This panel closes the top of a toy quadcopter's body and guides its power button. Datum: the body's middle, nose toward -y, z up from the floor.

- Its outside continues the body's dome, which peaks at z 62 and meets z 44 at x ±35.3, y -43.5 and y 50.
- The recess is 1.25 mm deep. Half its outline runs, within 0.1 mm, through (0,44) (7,42.5) (12.5,37.5) (16.5,29) (19.7,17) (21,4) (20.5,-8), then along the visor through (18.9,-17.5) (12.3,-22.8) (0,-26.9).
- A slot 3.7 mm wide opens into the body under the rear edge.
- Open cups in the recess, 3.7 mm wide with their floor at z 50, stand over the flight board's 1.7 mm holes at (±15,±17). The board's underside is at z 48.
- The button at (0,0) is 14.8 mm wide. Its flange's top rests at z 59.3 and has a 1.6 mm notch at (0,8.5).
- The recess's floor is open under the button, 35 mm wide from y -11.5 to 11.5, and 19 mm wide from there on to y -21.5.
- The board needs air through a window at y 22 to 39.
- A moulding stub stands at (0,12.5).

100,000 a year.

ABS, injection moulded, matches the body and takes threads. The skin is 1.15 mm thick, which leaves 0.1 mm under it in the recess.

Four bosses reach down through the cups to z 50. Screws of 1.4 x 6 mm, driven up through the flight board, then hold board, shell and cover together, with 4 mm of thread in each boss and no screw to see outside. Pilot holes just deep enough for the screws would leave each boss solid above z 54.5, 3.4 mm thick under a skin of 1.15 mm, with a sink mark on the outside. They therefore run on to z 57 in the two front bosses and z 58 in the two rear ones, which leaves walls of about 1.15 mm round them. The screws need such walls, but they are as thick as the skin, where ABS wants about 0.7 mm, and would still draw a fainter ring. So a groove 0.5 mm wide and 0.35 mm deep runs round each boss in the skin's underside, and the first mouldings must be looked at for any mark that is left.

A collar of 15.1 mm bore guides the button and ends at z 59.6, which stops the flange after 0.3 mm of lift. A pin on its end enters the flange's notch and keeps the button from turning.

Two slots of 15.5 x 4.5 mm lie over the window as vents. A shallow pocket clears the stub.

A gate mark on the outside or the edge would show. A tab therefore hangs from the rear edge through the slot, where it is 3 mm wide, and the plastic enters at its end, which is 2.4 mm wide. The tab also keys the cover to the shell.

The model, in CadQuery:

```python
"""Top cover."""

import math
import cadquery as cq

WALL = 1.0
PANEL = 1.15
DRAFT, SHUT_OFF = 0.75, 3  # of walls; of the tab's two sides
SEAM = 44  # where upper and lower mouldings meet
GAP = 0.1  # at seams, so that the screw bosses seat first
PILOT_R = 0.55
BOSS_R = 1.6
PILOT_TOPS = {-17: 57, 17: 58}  # by the boss's y; close under the skin, against sink marks
BOSS_GROOVE = (2.15, 0.35)  # outer radius and depth, in the skin's underside round each boss; 0.5 wide there
BODY_HALF, BODY_NOSE, BODY_TAIL = 35.3, 43.5, 50
CROWN = (18, 1.95, 2.05, 3.9)
TAIL_PLAN = [(0.95, 0.29), (0.78, 0.58), (0.54, 0.85), (0.34, 0.96)]  # shares of half width and tail length
BODY_LEAN = 0.03
VISOR_PLAN = [(0, -26.9), (6, -25.9), (12.3, -22.8), (16.3, -19.4), (19.5, -17.3), (22.5, -17.7), (24.2, -20.2), (22, -24.2), (16.5, -29.9), (8, -34.6), (0, -35.9)]
COVER_PLAN = [(0, 44), (7, 42.5), (12.5, 37.5), (16.5, 29), (19.7, 17), (21, 4), (20.5, -8), (18.3, -19), (13, -26.5), (7, -30), (0, -31)]
COVER_VENTS, COVER_VENT = (27, 34.3), (15.5, 4.5)
SEAT_SPRUE = (0, 12.5)  # on the bar between two windows
COVER_TAB = COVER_PLAN[0][1]
GATE_TAB_W = 2.4
BUTTON_R = 7.4
BUTTON_COLLAR = 59.6
BUTTON_PLAY = 0.15
BUTTON_KEY = (0, 8.5)
HUB_TOP = 75
BOARD_T = 1.0
BOARD_Z = 48
BOARD_TOP = BOARD_Z + BOARD_T
BOARD_HOLES = [(x, y) for x in (-15, 15) for y in (-17, 17)]


def taper(height, angle=DRAFT):
    return abs(height) * math.tan(math.radians(angle))


def polar(radius, angle):
    return radius * math.cos(math.radians(angle)), radius * math.sin(math.radians(angle))


def Post(places, radius, free, root, draft=DRAFT):
    """Drafted bosses or core pins along z, with this radius at their free end."""
    start, along, high = cq.Vector(0, 0, free), cq.Vector(0, 0, root - free), abs(root - free)
    if draft:
        pin = cq.Solid.makeCone(radius, radius + taper(high, draft), high, start, along)
    else:
        pin = cq.Solid.makeCylinder(radius, high, start, along)
    return cq.Workplane("XY").pushPoints(places).eachpoint(lambda loc: pin.moved(loc))


def Rib(xs, ys, free, root, draft=DRAFT):
    """A drafted block along z, which spans xs and ys at its free end."""
    (x0, x1), (y0, y1) = xs, ys
    grow = 2 * taper(root - free, draft)
    return (
        cq.Workplane("XY", origin=((x0 + x1) / 2, (y0 + y1) / 2, free))
        .rect(x1 - x0, y1 - y0)
        .workplane(offset=root - free)
        .rect(x1 - x0 + grow, y1 - y0 + grow)
        .loft(ruled=True)
    )


def prism(half, grow, z0, z1):
    """A block whose outline is a closed curve through the points of its +x half and their mirror images, grown outward."""
    points = [cq.Vector(x, y) for x, y in half] + [cq.Vector(-x, y) for x, y in half[-2:0:-1]]
    steps, moved = [0.0], []
    for before, here, after in zip(points[-1:] + points, points, points[1:] + points[:1]):
        along = ((here - before).normalized() + (after - here).normalized()).normalized()
        moved.append(here + cq.Vector(-along.y, along.x) * grow)
        steps.append(steps[-1] + (after - here).Length)
    return (
        cq.Workplane("XY", origin=(0, 0, z0))
        .spline(moved, periodic=True, parameters=steps, makeWire=True)
        .extrude(z1 - z0)
    )


def egg(inset=0.0):
    """The body's crown, from the seam on, less inset all round."""
    height, *fullness = CROWN
    rise, levels = height - inset, []
    steps = [0, 0.8, 1.7, 2.8, 3.9, 5, 6, 7, 8, 9, 10]
    for k in range(13):
        u = math.sin(math.radians(88.5 * k / 12))
        half, nose, tail = ((size - inset - BODY_LEAN * u * rise) * (1 - u**n) ** (1 / n) for size, n in zip((BODY_HALF, BODY_NOSE, BODY_TAIL), fullness))
        side = [(half * a, tail * b) for a, b in TAIL_PLAN[::-1]] + [(half * c, -nose * s) for c, s in (polar(1, a) for a in range(0, 90, 18))]
        plan = [(0, tail), *side, (0, -nose), *[(-x, y) for x, y in side[::-1]], (0, tail)]
        across = cq.Vector(1.1 * side[0][0] / steps[1], 0, 0)
        z = SEAM + u * rise
        level = cq.Edge.makeSpline(
            [cq.Vector(x, y, z) for x, y in plan],
            tangents=[across, across],
            parameters=steps + [20 - s for s in steps[-2::-1]],
            scale=False,
        )
        levels.append(cq.Wire.assembleEdges([level]))
    return cq.Workplane(obj=cq.Solid.makeLoft(levels))


foot = BOARD_TOP + 1  # of the screw bosses and the tab

# A tab from the panel's edge down to foot. The panel's outline trims it.
tab = Rib((-GATE_TAB_W / 2, GATE_TAB_W / 2), (COVER_TAB - 3, COVER_TAB + 3), foot, HUB_TOP, SHUT_OFF).intersect(
    Rib((-5, 5), (COVER_TAB - WALL, COVER_TAB + 2), foot, HUB_TOP)
)

hollow = (
    egg(PANEL)
    .union(Post(BOARD_HOLES, BOSS_GROOVE[0], SEAM + CROWN[0], foot))  # the grooves round the bosses
    .intersect(egg(PANEL - BOSS_GROOVE[1]))
    .cut(tab)
    .cut(Post(BOARD_HOLES, BOSS_R, foot, HUB_TOP))
)

# A piece of the crown's skin with screw bosses and a tab under it
room = prism(COVER_PLAN, 0, SEAM + 2, HUB_TOP).cut(prism(VISOR_PLAN, GAP, SEAM, HUB_TOP + 1))
cover = egg().intersect(room).cut(hollow)
for x, y in BOARD_HOLES:
    cover = cover.cut(Post([(x, y)], PILOT_R, PILOT_TOPS[y], foot, 0))

collar = Post([(0, 0)], BUTTON_R + BUTTON_PLAY + 1.1, BUTTON_COLLAR, HUB_TOP).intersect(egg(WALL / 2))  # guides the button
vents = (
    cq.Workplane("XY", origin=(0, 0, BUTTON_COLLAR - 5))
    .pushPoints([(0, y) for y in COVER_VENTS])
    .slot2D(*COVER_VENT)
    .extrude(10)
)
cover = (
    cover.union(collar)
    .union(Post([BUTTON_KEY], 0.6, BUTTON_COLLAR - 1.9, BUTTON_COLLAR + 1.7))
    .cut(Post([(0, 0)], BUTTON_R + BUTTON_PLAY, HUB_TOP, SEAM, 0))
    .cut(Post([SEAT_SPRUE], 1.3, SEAM + CROWN[0] - 0.85, BUTTON_COLLAR, 10))  # room for the stub of the shell's sprue
    .cut(vents)
)

result = cover
```
